Straight after the motor of a steering servo comes this wheel, which turns at up to 5,700 rpm in grease. It lies on an anodised aluminium deck, taken as zero height. The motor pinion, 9.15 mm away, has 10 teeth of module 0.3 with shift +0.4 and ends at 1.35 mm. The next pinion sits on top of this wheel, its teeth starting at 1.35 mm, and joins it through a ground stub 3.425 mm across and 1.25 mm long. Stall torque through that joint is 0.12 N m. Other gears turn from 1.7 mm upward, and the whole gear can lift 0.2 mm. On the far side, 10.8 mm away, stands a 5.5 mm shaft, and the round recess for the wheel is 16.1 mm across. The yearly number is 1,500.

Height is scarce here and the load is small: 0.12 N m at 7.65 mm radius is 16 N. A face of 1.2 mm is therefore enough, and it leaves 0.35 mm below the gears above, more than the 0.2 mm of lift.

Fifty-one teeth with shift -0.4 suit the pinion at 9.15 mm. The tip diameter is 15.66 mm, which clears both the recess and the output shaft by 0.22 mm.

At this speed the whole face should not rub on the deck. A turned thrust face, 5 mm across and 0.15 mm high, carries the wheel and keeps the teeth off the metal. The stub ends 0.1 mm short of the deck, so only this face touches.

The wheel is turned and hobbed from stainless 420 and hardened for wear. The 3.4 mm bore is ground afterwards, 0.025 mm tight on the stub.

CAD program (build123d, mm):

```python
"""First wheel. With a thrust face under it."""

from collections import namedtuple
from math import acos, cos, pi, radians, sin, tan
from build123d import *

SMALL_LEAD_IN = 0.15
DRILL_ANGLE = 140
Teeth = namedtuple("Teeth", "module count shift")
MOTOR_SHIFT = 0.4
PRESSURE_ANGLE = 20
BACKLASH = 0.02
WHEEL_1 = Teeth(0.3, 51, -MOTOR_SHIFT)
FACE_1 = 1.2
NOSE = 0.15
THRUST_D = 5
Z_DECK = 21.8  # floor of the gear room
Z_WHEEL_1 = Z_DECK + NOSE
Z_WHEEL_1_TOP = Z_WHEEL_1 + FACE_1
Stub = namedtuple("Stub", "d press length")
STUB_SHORT = 0.1  # keeps a stub's end off the thrust face of its wheel
STUB_1 = Stub(3.4, 0.025, Z_WHEEL_1_TOP - Z_DECK - STUB_SHORT)
UP = (Align.CENTER, Align.CENTER, Align.MIN)


def level(z, base=0):
    """The level plane at height z, in a piece whose origin lies at height base."""
    return Plane.XY.offset(z - base)


def polar(r, angle):
    return r * cos(angle), r * sin(angle)


def tip_d(teeth):
    return teeth.module * (teeth.count + 2 + 2 * teeth.shift)


def root_d(teeth):
    return teeth.module * (teeth.count - 2.5 + 2 * teeth.shift)


def half_tooth(teeth, r):
    """Half the angle that an involute tooth covers at radius r."""
    pressure, pitch_r = radians(PRESSURE_ANGLE), teeth.module * teeth.count / 2
    thick = teeth.module * (pi / 2 + 2 * teeth.shift * tan(pressure)) - BACKLASH
    roll = acos(min(pitch_r * cos(pressure) / r, 1))
    return thick / (2 * pitch_r) + (tan(pressure) - pressure) - (tan(roll) - roll)


def gear_outline(teeth):
    """Involute teeth, the first along +x."""
    root, tip = root_d(teeth) / 2, tip_d(teeth) / 2
    foot = max(root, teeth.module * teeth.count / 2 * cos(radians(PRESSURE_ANGLE)))
    radii = [foot + (tip - foot) * (k / 4) ** 1.5 for k in range(5)]
    step, wide, narrow = 2 * pi / teeth.count, half_tooth(teeth, foot), half_tooth(teeth, tip)
    with BuildLine() as tooth:
        for side in (-1, 1):
            Spline([polar(r, side * half_tooth(teeth, r)) for r in radii])
            if foot > root:
                Line(polar(root, side * wide), polar(foot, side * wide))
        ThreePointArc(polar(tip, -narrow), (tip, 0), polar(tip, narrow))
        ThreePointArc(polar(root, wide), polar(root, step / 2), polar(root, step - wide))
    with BuildSketch() as outline:
        add(Face(Wire([edge.rotate(Axis.Z, 360 * k / teeth.count) for k in range(teeth.count) for edge in tooth.edges()])))
    return outline.sketch


def hole(d, start, end, lead_in=0, point=False, at=((0, 0),)):
    """Cuts upright holes from height start to height end, with a chamfer at the start and perhaps a drill's point."""
    way, r = (1 if end > start else -1), d / 2
    mouth = [(r + lead_in, start), (r, start + way * lead_in)] if lead_in else [(r, start)]
    tip = end + way * r / tan(radians(DRILL_ANGLE / 2)) if point else end
    with BuildSketch(Plane.XZ) as section:
        Polygon((0, start), *mouth, (r, end), (0, tip), align=None)
    cutter = Solid.revolve(section.sketch.face(), 360, Axis.Z)
    with Locations(*at):
        add(cutter, mode=Mode.SUBTRACT)


with BuildPart() as gear:
    Cylinder(THRUST_D / 2, NOSE, align=UP)
    extrude(level(NOSE) * gear_outline(WHEEL_1), FACE_1)
    hole(STUB_1.d, NOSE + FACE_1, 0, SMALL_LEAD_IN)

result = gear.part
```
